A sprung caster on a warehouse truck hangs from a slide plate that runs up and down two fixed pillars, and this sleeve carries the slide on one of them. From the slide's underside as datum, the plate is 12 mm thick with a 33 mm hole for the sleeve, the pillar is 22 mm thick and runs in a dry bush 25 mm outside and 50 mm long, and a spring of 38 mm inside diameter stands on the plate round the sleeve. With the slide level, a 36 mm collar on the pillar waits at 65 mm and must stop it after 10 mm of rise, while a 32 mm washer below stops its fall on the sleeve's lower end; the caster pushes sideways with 0.8 kN at the floor, 165 mm below, shared by two sleeves 120 mm apart, and the yearly need is 1,200.

Half the side push, 0.4 kN with a lever of about 190 mm, tips each sleeve with 76 Nm. Over the full 50 mm of bush that makes about 9 MPa at its ends, which a dry bush stands.

The sleeve is 55 mm long, so that its top meets the collar after 10 mm. It is turned from S355 bar because it is welded to the slide.

The lower 12 mm is 32.8 mm in diameter and drops into the plate's hole. A 36 mm shoulder rests on the plate and takes the upper stop's blow, so the weld does not. A bevel round the lower end makes room for the weld, and the end face stays flat for the washer. The 36 mm body also centres the spring with 1 mm all round.

The 25 mm bore is turned with stock and reamed together with its neighbour after welding. Otherwise weld shrinkage would make the slide bind on its two pillars.

CAD program (FreeCAD, mm):

```python
"""Caster guide. Welded into the slide from below, then reamed with its twin at the pillars' pitch; holds a dry bush and centres a spring"""

import FreeCAD as App
import Part
from FreeCAD import Vector

SLIDE_T = 12
GUIDE_D = 36
GUIDE_TAIL = 33
GUIDE_BORE = 25
GUIDE_L = 55


def turned(profile):
    """The half section of a round piece, from (diameter, z)."""
    points = [Vector(d / 2, 0, z) for d, z in profile]
    return Part.Face(Part.makePolygon(points + points[:1]))


CASTER_GUIDE = [(GUIDE_BORE + 1, 0), (GUIDE_TAIL - 4.2, 0), (GUIDE_TAIL - 0.2, 2), (GUIDE_TAIL - 0.2, SLIDE_T), (GUIDE_D, SLIDE_T), (GUIDE_D, GUIDE_L - 1), (GUIDE_D - 2, GUIDE_L),
                (GUIDE_BORE + 1, GUIDE_L), (GUIDE_BORE, GUIDE_L - 0.5), (GUIDE_BORE, 0.5)]

result = turned(CASTER_GUIDE).revolve(Vector(0, 0, 0), Vector(0, 0, 1), 360)
Part.show(result)
```
